This gear turns the long inner shaft that drives a robot's tool flange.

Measure from the shoulder on the shaft. Its face is only 16 mm in diameter. Past it the shaft is 15 mm in diameter, with a 5 × 5 × 12 mm key, and a bearing begins 23 mm from the shoulder. The gear is to sit against the shoulder. A circlip behind it will be placed to suit your width.

It meshes with a motor pinion of 32 teeth, module 2, 20° pressure angle, at a fixed distance of 72 mm. The pinion's teeth run from the shoulder to 16 mm past it. Half of the mesh's 0.18 mm backlash belongs to this gear.

The pinion delivers up to 15 N m in both directions, with frequent reversals. There is grease all round and no dirt. Yearly need: 400.

A distance of 72 mm and a 32-tooth pinion give this wheel 40 teeth and a tip diameter of 84 mm. The torque on the shaft peaks at 15 × 40 / 32 = 18.8 N m.

The wheel is a plain disc, 14 mm wide. That stays inside the pinion's 16 mm, takes the whole 12 mm key, and leaves 9 mm before the bearing for the circlip. It needs no hub.

The bore's chamfers are only 0.2 mm. At 0.5 mm, like those on the disc's rim, they would open to 16 mm, which is all that the shoulder's face measures, and the disc would have no flat seat. At 0.2 mm they open to 15.4 mm. That leaves a ring 0.3 mm wide to sit on, which is enough, as spur teeth don't push along the shaft. Both ends of the bore are alike, so the disc seats whichever way round it is put on.

The key is the part to watch. At a radius of 7.5 mm it carries 2.5 kN on about 7 × 2 mm of flat side, or 180 MPa at the peak, which the hardened hub stands.

The material is 16MnCr5: turned, broached, hobbed and case-hardened, so that the teeth last through the reversals. Only the bore is ground afterwards. The teeth are hobbed 0.09 mm thin to give this gear's half of the backlash.

The model, in FreeCAD:

```python
"""J6 gear."""

import math
import FreeCAD as App
import Part
from FreeCAD import Vector

Z, ORIGIN = Vector(0, 0, 1), Vector(0, 0, 0)
KEYWAY = {5: (3, 2.3)}  # DIN 6885: depth in the shaft and in the hub
MODULE = 2
BACKLASH = {MODULE: 0.18}
J6_TEETH = 40
MITRE_KEY = (5, 5, 12)


def cos(angle):
    return math.cos(math.radians(angle))


WHEEL_WIDTH = 14


def spin(profile):
    """Revolves (radius, length) corners about an axis."""
    points = [Vector(r, 0, z) for r, z in profile]
    return Part.Face(Part.makePolygon(points + points[:1])).revolve(ORIGIN, Z, 360)


def involute_gap(pitch_r, module, radius):
    """Half the angle that a tooth gap spans at a radius; 20 degrees of pressure angle."""
    roll = lambda angle: math.tan(angle) - angle
    pressure = math.acos(min(1, pitch_r * cos(20) / radius))
    return (math.pi * module + BACKLASH[module]) / (4 * pitch_r) - roll(math.radians(20)) + roll(pressure)


def spline(points):
    curve = Part.BSplineCurve()
    curve.interpolate(points)
    return curve.toShape()


def cut_teeth(blank, module, teeth, start, end):
    """Hobbed spur teeth, the first one on +x."""
    r = module * teeth / 2
    flank = []
    for k in (-0.9, -0.45, 0, 0.5, 1.1):
        q = r + module * k
        angle = involute_gap(r, module, q)
        flank.append(Vector(q * math.cos(angle), q * math.sin(angle), start))
    floor = Vector(r - 1.25 * module,
                   (math.pi / 4 - 1.25 * math.tan(math.radians(20))) * module + BACKLASH[module] / 4,
                   start)
    other = [Vector(p.x, -p.y, p.z) for p in (floor, *flank)]
    gap = Part.Wire([
        spline(flank),
        Part.makeLine(flank[-1], other[-1]),
        spline(other[1:]),
        Part.makeLine(other[1], other[0]),
        Part.makeLine(other[0], floor),
        Part.makeLine(floor, flank[0]),
    ])
    cutter = Part.Face(gap).extrude(Z * (end - start))
    return blank.cut([cutter.rotated(ORIGIN, Z, (k + 0.5) * 360 / teeth) for k in range(teeth)])


def tip_diameter(module, teeth):
    return module * (teeth + 2)


def hub_keyway(bore, key, start, end):
    return Part.makeBox(bore / 2 + KEYWAY[key[0]][1], key[0], end - start, Vector(0, -key[0] / 2, start))


SHAFT_BORE = 15
EDGE = 0.5
BORE_EDGE = 0.2  # chamfers in the bore, small enough to leave a flat seat on the shaft's shoulder

tip_r = tip_diameter(MODULE, J6_TEETH) / 2
bore_r = SHAFT_BORE / 2

gear = spin([
    (bore_r + BORE_EDGE, 0),
    (tip_r - EDGE, 0),
    (tip_r, EDGE),
    (tip_r, WHEEL_WIDTH - EDGE),
    (tip_r - EDGE, WHEEL_WIDTH),
    (bore_r + BORE_EDGE, WHEEL_WIDTH),
    (bore_r, WHEEL_WIDTH - BORE_EDGE),
    (bore_r, BORE_EDGE),
])
# The seam of the turned faces lies in a tooth gap and in the keyway
gear = gear.rotated(ORIGIN, Z, 180 / J6_TEETH)
gear = gear.cut(hub_keyway(SHAFT_BORE, MITRE_KEY, 0, WHEEL_WIDTH))
gear = cut_teeth(gear, MODULE, J6_TEETH, 0, WHEEL_WIDTH)

result = gear
Part.show(result)
```
